We need the right-hand wheel well of a round robot, 1,000 a year. It keeps the wheel's dirt and people's fingers out of the drum, and ties the floor to the wall. Measure from the robot's centre and the ground, in mm.

The tyre is 125 across, from 158 to 192 out, its axle 62.5 high. The wheel rides on a rocker: it can rise 8.8 while moving 1.9 forward, and drop 4.9. The axle is 15 thick where it passes the well. Inboard, a bearing block ends at 149 and comes down as the rocker's stop; its edge must land on something firm at height 38.

The floor's top is at 36, notched 135 wide from 153 outward, with M3 screws from below at 30 fore and aft, 143 out. The wall's inner radius is 199 in front, 197.8 behind. Its M3 screws lie 22.5° either side of the axle, at heights 48 and 133 in front, 43 and 122 behind.

One bent sheet can be back, sides, roof, foot and ears at once, so this is laser-cut 2 mm DC01, bent and powder coated. Nothing is welded.

The back stands from 151 to 153 out: 2 mm from the bearing block and 5 from the tyre. The sides are 135 apart inside, which leaves 3 mm at the tyre's furthest forward. The roof's underside is at 136, and the risen tyre reaches 133.8. At its bend the roof is 124 wide, which leaves room for the reliefs. If it were so narrow throughout, a slot 5.5 wide and over 30 long would stay open between it and each side, and the wheel could throw dirt through it into the drum. So from 156 out, just past its bend, the roof widens to 132, which leaves 1.5 a side. Beside the bend the full 5.5 stays open, from 153 to 156 out. That is inboard of the tyre, but a little dirt can still get through.

The axle's hole is 32 across and centred at 64.5, not at the axle's 62.5, because the axle rises more than it drops. That leaves at least 1.4 mm at both ends of the travel.

The foot turns inward, 80 wide, under the bearing block. Its top is at 38, so the stop's blow goes straight through it into the floor. The ears turn to lie along the wall. Ears and foot are tapped M3, so both wall and floor are screwed from outside. Reliefs beside roof and foot let them bend without tearing.

The part in CadQuery (millimetres):

```python
"""Right liner."""

import math
import cadquery as cq

SHEET, SHEET_BEND = 2, 1.5  # thickness, inner bend radius
SEAT = 0.1  # a flat strip touches the curved wall with its edges, its middle lies this far in
FLOOR_D, FLOOR_T, FLOOR_Z = 395, 4, 32
FLOOR_TOP = FLOOR_Z + FLOOR_T
WALL_T = 1.2
FRONT_R = 199  # inside of the front shell, which laps over the rear one
REAR_R = FRONT_R - WALL_T
ARCH_W = 135
LINER_ANGLE = 22.5  # the liner's screws, from the axle
LINER_SCREW_Z = {"rear": (43, 122), "front": (48, 133)}
TYRE_D = 125
AXLE_Z = TYRE_D / 2
BLOCK_U = 116
BLOCK_L = 33
LINER_W, LINER_U, LINER_TOP, LINER_EAR, ROOF_W, LINER_RELIEF = ARCH_W, BLOCK_U + BLOCK_L + 2, 138, 4.5, 124, 2
ROOF_WIDE, ROOF_WIDE_U = 132, 156  # past its bend the roof widens, to keep the wheel's dirt out: width, and where it starts
LINER_HOLE, LINER_HOLE_Z, LINER_FOOT, LINER_BOLTS, LINER_BOLT_IN = 32, AXLE_Z + 2, (80, 13), 60, 8  # the axle rises and falls in the hole


def polar(angle, radius, z=0):
    return cq.Vector(radius * math.cos(math.radians(angle)), radius * math.sin(math.radians(angle)), z)


def on_wall(angle, radius, z):
    """A place on the drum: z points outward, y up."""
    return cq.Plane(origin=polar(angle, radius, z), xDir=polar(angle + 90, 1), normal=polar(angle, 1))


def wall_inside(angle):
    return FRONT_R if polar(angle, 1).x > 0 else REAR_R


def grid(pitches, at=(0, 0)):
    return [(at[0] + i * pitches[0] / 2, at[1] + k * pitches[1] / 2) for i in (-1, 1) for k in (-1, 1)]


def strip(workplane, corners, thickness, radius):
    """The section of a bent strip, from the corners of its middle line."""
    points = [cq.Vector(x, y) for x, y in corners]
    normals = []
    for a, b in zip(points, points[1:]):
        along = (b - a).normalized()
        normals.append(cq.Vector(-along.y, along.x))
    bends = []
    for corner, n, m in zip(points[1:-1], normals, normals[1:]):
        turn = math.copysign(radius + thickness / 2, n.cross(m).z)  # positive to the left
        centre = corner + (n + m) * (turn / (1 + n.dot(m)))
        bends.append((centre, turn, (n, (n + m).normalized(), m)))

    half = thickness / 2
    start, end = normals[0] * half, normals[-1] * half
    first, last = points[0] + start, points[-1] + end
    section = workplane.moveTo(first.x, first.y)
    for centre, turn, directions in bends:  # out along the left side
        a, b, c = [centre - d * (turn - half) for d in directions]
        section = section.lineTo(a.x, a.y).threePointArc((b.x, b.y), (c.x, c.y))
    section = section.lineTo(last.x, last.y)
    last = points[-1] - end
    section = section.lineTo(last.x, last.y)
    for centre, turn, directions in reversed(bends):  # and back along the right
        a, b, c = [centre - d * (turn + half) for d in reversed(directions)]
        section = section.lineTo(a.x, a.y).threePointArc((b.x, b.y), (c.x, c.y))
    first = points[0] - start
    return section.lineTo(first.x, first.y).close()


LINER_HOLES = grid((LINER_BOLTS, 2 * (LINER_U - LINER_BOLT_IN)))


def liner_line():
    """The middle line of the right liner from above: ear, side, back, side, ear."""
    side, back, halves = (LINER_W + SHEET) / 2, -LINER_U - SHEET / 2, []
    for s, inside in ((-1, REAR_R), (1, FRONT_R)):
        screw, along = polar(LINER_ANGLE - 90, inside - SEAT - SHEET / 2), polar(LINER_ANGLE, 1)
        corner, tip = screw + along * ((side - screw.x) / along.x), screw + along * LINER_EAR
        halves.append([(s * side, back), (s * side, corner.y), (s * tip.x, tip.y)])
    return halves[0][::-1] + halves[1]


LINER_EARS = [(270 + s * LINER_ANGLE, z) for s, end in ((-1, "rear"), (1, "front")) for z in LINER_SCREW_Z[end]]
ROOF_R = FLOOR_D / 2 - 0.5


def roof_line():
    return [(-LINER_U - SHEET / 2, LINER_TOP - 4 * SHEET), (-LINER_U - SHEET / 2, LINER_TOP - SHEET / 2), (-FRONT_R, LINER_TOP - SHEET / 2)]


def foot_line():
    return [(-LINER_U - SHEET / 2, FLOOR_TOP + 4 * SHEET), (-LINER_U - SHEET / 2, FLOOR_TOP + SHEET / 2), (LINER_FOOT[1] - LINER_U, FLOOR_TOP + SHEET / 2)]


roof = strip(cq.Workplane("YZ"), roof_line(), SHEET, SHEET_BEND).extrude(ROOF_W / 2, both=True)
roof = roof.union(  # the wide part of the roof
    cq.Workplane(origin=(0, -FRONT_R, LINER_TOP - SHEET))
    .box(ROOF_WIDE, FRONT_R - ROOF_WIDE_U, SHEET, centered=(True, False, False))
)
roof = roof.intersect(cq.Workplane().circle(ROOF_R).extrude(LINER_TOP))

foot = strip(cq.Workplane("YZ"), foot_line(), SHEET, SHEET_BEND).extrude(LINER_FOOT[0] / 2, both=True)

wall = strip(cq.Workplane(origin=(0, 0, FLOOR_TOP)), liner_line(), SHEET, SHEET_BEND).extrude(LINER_TOP - FLOOR_TOP)
for width, z in ((ROOF_W, LINER_TOP), (LINER_FOOT[0], FLOOR_TOP)):  # reliefs beside roof and foot
    wall = wall.cut(cq.Workplane(origin=(0, -LINER_U, z)).box(width + 2 * LINER_RELIEF, 4 * SHEET, 6 * SHEET))

well = wall.union(roof).union(foot)
well = well.cut(cq.Workplane("XZ", origin=(0, -LINER_U, LINER_HOLE_Z)).circle(LINER_HOLE / 2).extrude(SHEET))
for angle, z in LINER_EARS:
    well = well.cut(cq.Workplane(on_wall(angle, wall_inside(angle) - SEAT, z)).circle(3 / 2).extrude(-SHEET))
well = well.cut(
    cq.Workplane(origin=(0, 0, FLOOR_TOP))
    .pushPoints([(x, y) for x, y in LINER_HOLES if y < 0])
    .circle(3 / 2)
    .extrude(SHEET)
)

result = well
```
